The front wheel of a rubber track runs in a sliding fork, and a screw behind it pushes the fork forward. This crossbar joins the two arms and takes the screw's tip. Datum: the wheel's axle, in the fork's middle plane; mm.

- The arms' inner faces are 70 apart. At the crossbar each arm, of structural steel, reaches from 17 to 47 above the axle.
- The arms' tops slide on the underside of the track frame, at 47. Nothing else may touch it.
- The M16 screw's tip bears 212 behind the axle and 8 below it, with up to 5 kN.
- The wheel's rim reaches 119 behind the axle. A roller's tread turns below the crossbar, up to 33 below axle height.
- Mud and water.
- 60 a year.

The screw pushes 25 mm below the arms' lower edges, so the crossbar hangs down from them and bends. With 5 kN the moment there is 125 N m. A plate 70 wide and 12 thick has a section modulus of 1,680 mm³, which gives 74 MPa. S355 has ample reserve, and it welds to the arms without preheating at this thickness.

The plate is 64 high. Its top lies 3 mm under the arms' tops, so neither plate nor weld can hold the fork off the frame. Its lower edge is 20 below the axle, which covers the whole tip of the M16 screw and still leaves 13 mm above the roller. The lower corners are rounded to 12.

The screw only presses, so the plate needs no hole or thread. It is a flat laser-cut blank, and its width also sets the arms' distance for welding.

The part in CadQuery (millimetres):

```python
"""Fork head. Its origin is the middle of its top edge, 44 above the wheel's axle; y points up, and z through its thickness."""

import cadquery as cq

CLAMP_Y = 45
ARM_T = 20
FORK_INSIDE = 2 * CLAMP_Y - ARM_T
HEAD_T, HEAD_H = 12, 64

head = (
    cq.Workplane("XY", origin=(0, -HEAD_H, 0))
    .box(FORK_INSIDE, HEAD_H, HEAD_T, centered=(True, False, False))
    .edges("|Z and <Y")
    .fillet(12)
)

result = head
```
